- Gripping surface of a planer's feed rollers; it must not mark the planed face.
- Carried by a steel shaft with an 18 mm core, 330.6 mm long. Datum: the core's middle.
- Bearing blocks stand at ±165.5 mm. A fixed deflector passes 19.5 mm from the axis.
- Boards up to 330 mm wide should move at 7 to 8 m/min while the shaft turns at 85 rpm.
- Springs press it on the wood with 330 N (infeed) or 530 N (outfeed) in normal use, and up to about 610 N.
- It should slip if a board jams, to spare the gears.
- Resin, dust and some chain oil.
- Two a machine: 8,000 a year.

Speed sets the diameter: 7.5 m/min at 85 rpm needs 28 mm. That leaves an even 5 mm of rubber on the 18 mm core and 5.5 mm of air to the deflector.

Rubber grips without the ribs that would print into a planed face. It also gives way: at 530 N, with a friction of 0.85, it slips at 530 × 0.85 × 0.014 = 6.3 N m. I choose NBR because it stands oil.

The sleeve is 328 mm long. It covers the widest board but for 1 mm at each edge, which the feed doesn't need, and leaves 1.3 mm of bare core at each end, so it can't rub on the blocks. The outer edges are rounded by 1.5 mm, because a sharp rubber edge tears first.

It is pressed and vulcanised directly onto the shaft, whose core is first blasted and coated with a rubber-to-metal bonding agent. The bond carries the torque, and no key is needed.

CAD program (CadQuery, mm):

```python
"""Roller rubber."""

import cadquery as cq

ROLLER_D = 28
ROLLER_CORE = 18
ROLLER_L = 328

result = (
    cq.Workplane("XY")
    .cylinder(ROLLER_L, ROLLER_D / 2)
    .edges("%CIRCLE")
    .fillet(1.5)
    .faces(">Z")
    .workplane()
    .hole(ROLLER_CORE)
)
```
